- Joins a gearmotor's shaft to a rubber tyre on a robot that drives among people. Fingers must find nothing to catch in.
- Datum: the shaft's shoulder, outward positive.
- Shaft: 12 mm, 19 long, with a 4 x 4 x 16 key that stands to 7.5 from the axis. An M5 screw and a 20 mm washer close the end.
- Tyre: bore 105, width 30, its middle 16.5 out; bonded on.
- Inboard: motor screw heads on a 40 mm circle, 9.5 across, end 0.75 short of the shoulder.
- Peak torque 9 N m; up to 216 N on the tyre.
- 800 a year.

Everything here is round but the keyway, so the hub is turned from 6061-T6 bar and the keyway broached.

The web is a closed, smooth disc with no spokes or holes, so a turning wheel can't carry a finger along. At the shaft the hub is 19.5 mm long. That supports the whole key and ends 0.5 mm past the shaft, so the washer clamps the hub and not the shaft's end. At the 9 N m peak the key presses with 9,000/6.75 = 1.3 kN on 12 x 1.5 mm, or 74 MPa, well inside what this alloy bears.

A 24 mm boss, 1.5 mm high, meets the shoulder and fits inside the circle of screw heads. The rest of the web stands back and clears them by about 2 mm.

The rim is 104.9 mm across, which leaves 0.05 mm all round for adhesive, and about 4 mm thick. It runs the tyre's full width.

The part in CadQuery (millimetres):

```python
"""Wheel hub."""

import cadquery as cq

GLUE_LINE = 0.1
TYRE_W = 30
RIM_D = 105
HUB_BOSS_D, HUB_BOSS_H, HUB_L, HUB_DISH_D = 24, 1.5, 19.5, 97  # the web is closed and smooth, so it takes no finger along
SHAFT_D = 12
KEY_W = 4
KEYWAY_TO = 7.8
EDGE = 0.5  # chamfer on turned and milled edges

rim, top = (RIM_D - GLUE_LINE) / 2, HUB_BOSS_H + TYRE_W
section = [
    (SHAFT_D / 2 + EDGE, 0),
    (HUB_BOSS_D / 2, 0),
    (HUB_BOSS_D / 2, HUB_BOSS_H),
    (rim - EDGE, HUB_BOSS_H),
    (rim, HUB_BOSS_H + EDGE),
    (rim, top - EDGE),
    (rim - EDGE, top),
    (HUB_DISH_D / 2, top),
    (HUB_DISH_D / 2, HUB_L),
    (SHAFT_D / 2, HUB_L),
    (SHAFT_D / 2, EDGE),
]
hub = cq.Workplane("XZ").polyline(section).close().revolve(360, (0, 0), (0, 1))
keyway = cq.Workplane("XY").box(KEYWAY_TO, KEY_W, HUB_L, centered=(False, True, False))

result = hub.cut(keyway)
```
